Forty of this part are made a year. It carries an engine's mounting flange on a slewing ring and lets a crankshaft-turning shaft run through its middle. From the front face of the ring's gear wheel: the wheel has a 120 mm bore and, behind it, sixteen M12 threads of the ring on a 240 mm circle; the flange's back lies 49.5 mm ahead, with a 120 mm recess 8 mm deep, seven M16 screws on a 190 mm circle and, midway between two of them on that circle, a 10 mm dowel. A ball bearing 35 × 62 × 14, its rear face 13 mm ahead, must locate the shaft both ways, and the shaft's circlip behind it reaches 45 mm across. The engine puts 8.8 kN m of bending on the flange joint, and rollover up to 4 kN m of torque.

Everything here is round and concentric, so the hub is turned and bored from solid C45 bar, 270 across when finished, with a short pilot at each end for gear wheel and flange. The front pilot is 7 long and the flange's recess 8 deep, which leaves a gap of 1 mm. A pilot of 8 leaves none, and if it comes out slightly too long it keeps the flange off the hub's face.

Two bolt circles share the body. Sixteen M12 screws pass through hub and gear wheel into the ring, their heads sunk 21 so that the flange lies flat over them. Inside them, seven M16 threads hold the flange. Its worst screw sees 4 × 8.8 / (7 × 0.19) = 26 kN, well below the preload of an M16. About 7 mm of steel stays between threads and counterbores.

The bearing sits against a lip with a 54 bore, which lets the shaft's circlip pass. A groove in front takes a 62 mm bore circlip, so the shaft is held both ways. From 6 mm ahead of the groove the bore opens to 64. The bearing slides in freely that far, and is pressed over the last 22 mm.

Bolt holes, threads and dowel hole are made in one set-up on the mill.

CAD program (CadQuery, mm):

```python
"""Hub. Its axis is z, which points ahead; the gear wheel's front face lies at z = 59."""

import math
import cadquery as cq

LEAD_IN = 0.5  # chamfer on turned edges and bores
CLEAR = {3: 3.4, 4: 4.5, 5: 5.5, 6: 6.6, 8: 9, 10: 11, 12: 13.5, 16: 17.5, 20: 22}  # ISO 273 medium
COUNTERBORE = {6: 11, 8: 15, 10: 18, 12: 20, 16: 26}


def polar(radius, angle):
    return radius * math.cos(math.radians(angle)), radius * math.sin(math.radians(angle))


def bolt_circle(across, count, start=0):
    return [polar(across / 2, start + 360 * k / count) for k in range(count)]


DOWEL_TIGHT = 9.97
BEARING_6007 = (35, 62, 14)
CARRIAGE_FACE = -15
ROLL_RING = dict(bore=210, outer=380, wide=40, track=297, count=16, inner_circle=240, outer_circle=350, thread=12)
ROLL_SINK = 4
ROLL_RING_X = CARRIAGE_FACE - ROLL_SINK
ROLL_GEAR_W = 36
ROLL_GEAR_BOSS = 2
ROLL_GEAR_X = ROLL_RING_X + ROLL_RING["wide"] + ROLL_GEAR_BOSS
FLANGE_FACE = 146
FLANGE_THICK = 37.5  # ground on both faces
FLANGE_X = FLANGE_FACE - FLANGE_THICK
WINDOW_PITCH = 360 / 7
WINDOW_FIRST = 85
WINDOW_COUNT = 6
FLANGE_HOLES = bolt_circle(190, 7, WINDOW_FIRST + WINDOW_PITCH / 2)
FLANGE_DOWEL = polar(95, WINDOW_FIRST + WINDOW_COUNT * WINDOW_PITCH)
HUB_D, HUB_PILOT, HUB_PILOT_L, HUB_LIP, HUB_SINK = 270, 120, 8, 54, 21
HUB_X = ROLL_GEAR_X + ROLL_GEAR_W
HUB_END = FLANGE_X + HUB_PILOT_L - 1  # the front pilot ends 1 short of the floor of the flange's recess
HUB_BEARING_X, HUB_MOUTH = 72, 64  # this bearing alone locates the shaft that turns the crankshaft
HUB_BEARING_FACE = HUB_BEARING_X + BEARING_6007[2]
BORE_CIRCLIP = dict(groove=65, slot=2.15, edge=4.5, thick=2, back=5.5, lug=7.3, gap=8.1, hole=2.5)  # DIN 472 62 x 2
HUB_GROOVE = (BORE_CIRCLIP["groove"], HUB_BEARING_FACE, HUB_BEARING_FACE + BORE_CIRCLIP["slot"])


def stepped(bore, *steps):
    """Section of a shaft or sleeve from its (diameter, z from, z to) steps, lowest first."""
    return [(bore / 2, steps[0][1]), *[(d / 2, z) for d, low, high in steps for z in (low, high)], (bore / 2, steps[-1][2])]


def recessed(section, *steps):
    """The same with wider bores from its upper end, as (diameter, z of the floor), widest first."""
    tops = [section[-1][1], *[floor for _, floor in steps]]
    return [*section[:-1], *[(d / 2, z) for (d, floor), high in zip(steps, tops) for z in (high, floor)], (section[-1][0], tops[-1])]


SLIP = 0.03  # play of a pilot or keyed seat, taken off the shaft
TIGHT = 0.01  # the bearing's seat is bored twice this under its outer ring, for a press fit
BEARING_BORE = BEARING_6007[1] - 2 * TIGHT
SET_PLAY = 0.2  # play of a ring or housing that is aligned before its screws are tightened
HUB_SECTION = recessed(stepped(HUB_LIP, (HUB_PILOT - SLIP, HUB_X - HUB_PILOT_L, HUB_X), (HUB_D, HUB_X, FLANGE_X), (HUB_PILOT - SET_PLAY / 2, FLANGE_X, HUB_END)),
                       (HUB_MOUTH, math.ceil(HUB_GROOVE[2] + BORE_CIRCLIP["edge"] + LEAD_IN)), (BEARING_BORE, HUB_BEARING_X))


def chamfered(section):
    """A turned section (radius, z; counter-clockwise) with a lead-in on each square outside corner."""
    points = []
    for before, corner, after in zip(section[-1:] + section[:-1], section, section[1:] + section[:1]):
        at = cq.Vector(*corner)
        a, b = at - cq.Vector(*before), cq.Vector(*after) - at
        size, a, b = min(LEAD_IN, 0.6 * a.Length, 0.6 * b.Length), a.normalized(), b.normalized()
        square = corner[0] > 0 and a.cross(b).z > 0.99
        points += [(p.x, p.y) for p in (at - a * size, at + b * size)] if square else [corner]
    return points


def turned(section):
    return cq.Workplane("XZ").polyline(section).close().revolve(360, (0, 0), (0, 1))


result = (
    turned(chamfered(HUB_SECTION))
    .cut(turned(stepped(HUB_LIP, HUB_GROOVE)))
    .copyWorkplane(cq.Workplane("XY", origin=(0, 0, FLANGE_X)))
    .pushPoints(bolt_circle(ROLL_RING["inner_circle"], ROLL_RING["count"]))
    .cboreHole(CLEAR[12], COUNTERBORE[12], HUB_SINK)
    .pushPoints(FLANGE_HOLES)
    .hole(16)
    .pushPoints([FLANGE_DOWEL])
    .hole(DOWEL_TIGHT)
)
```
